- Function: the outer bone of a flapping dragon wing, from the wrist toward the tip.
- Datum: the wing's hinge line; x along it toward the tail, z outward in the wing's plane.
- Inner end: joins a steel tube of 25 mm outside and 21 mm bore, whose mouth is at (-222, 481) and points along (-0.83, 0.55).
- Outside: a soft foam bone in two halves. Its middle passes (-214, 753), (-142, 933), (26, 1236) and (112, 1341), with radii of 19, 18, 17 and 16 mm.
- Load: a visitor hangs 150 N on the outer end, at (112, 1341).
- The wing beats 15 times a minute, outdoors.
- Left and right wings, 40 pieces a year.

The bore at the wrist invites a plug-in joint: a 20 mm tube slides 60 mm into the 21 mm bore, lies against its wall and is welded at the mouth. It also leaves at least 6 mm of foam round it at the outer end.

The load acts 923 mm from that mouth, so the moment is 138 N m. With a 2.5 mm wall the modulus is 537 mm³ and the stress 258 MPa, within S355. A 1.5 mm wall would reach about 370 MPa and yield.

The tube leaves the mouth straight for 28 mm, then turns through 69° at a 40 mm radius, twice its diameter. Three easy bends of 7 to 10° at 150 mm radius follow the foam's curve. It ends at (112, 1341), so the foam's thin tip stays soft. All bends lie in one plane, and one piece therefore fits both wings.

The model, in CadQuery:

```python
"""Leading edge tube."""

import math
import cadquery as cq

WING_ROOT = -110
WING_EDGE_ROWS = [(-250, 580, 23), (-214, 753, 19), (-142, 933, 18), (-58, 1089, 18), (26, 1236, 17), (112, 1341, 16), (208, 1405, 12), (323, 1457, 4)]
LIMB_TUBE = 25
TUBE_WALL = 2
EDGE_TUBE = (20, 2.5)
SOCKET_SPAN = (-48, 72)
FOOT_COLLAR = (28, 3)


def bent_path(corners, radii):
    """Straights and bends through corners."""
    path = cq.Workplane("XZ").moveTo(corners[0].x, corners[0].y)
    for a, b, c, r in zip(corners, corners[1:], corners[2:], radii):
        u, v = (b - a).normalized(), (c - b).normalized()
        reach = r * math.tan(u.getAngle(v) / 2)
        start, end = b - u * reach, b + v * reach
        path = path.lineTo(start.x, start.y).tangentArcPoint((end.x, end.y), relative=False)
    return path.lineTo(corners[-1].x, corners[-1].y).wire()


def bent(path, d, wall):
    """Tube along a path."""
    wire = path.val()
    start = cq.Plane(origin=wire.positionAt(0), xDir=(0, 1, 0), normal=wire.tangentAt(0))
    return cq.Workplane(start).circle(d / 2).circle(d / 2 - wall).sweep(path)


def in_plane(points):
    return [cq.Vector(x, z) for x, z, *_ in points]


SPAR = [(WING_ROOT, SOCKET_SPAN[1] + FOOT_COLLAR[1]), (WING_ROOT, 170), (-76, 384), (-222, 481)]


def edge_path():
    """The leading edge's tube starts inside the spar, against its wall."""
    a, b = in_plane(SPAR[-2:])
    ahead = (b - a).normalized()
    b += cq.Vector(-ahead.y, ahead.x) * (0.9 * ((LIMB_TUBE - EDGE_TUBE[0]) / 2 - TUBE_WALL))
    return bent_path([b - ahead * 60, b + ahead * 56, *in_plane(WING_EDGE_ROWS[1:3] + WING_EDGE_ROWS[4:-2])], [40, *[150] * 3])


result = bent(edge_path(), *EDGE_TUBE)
```
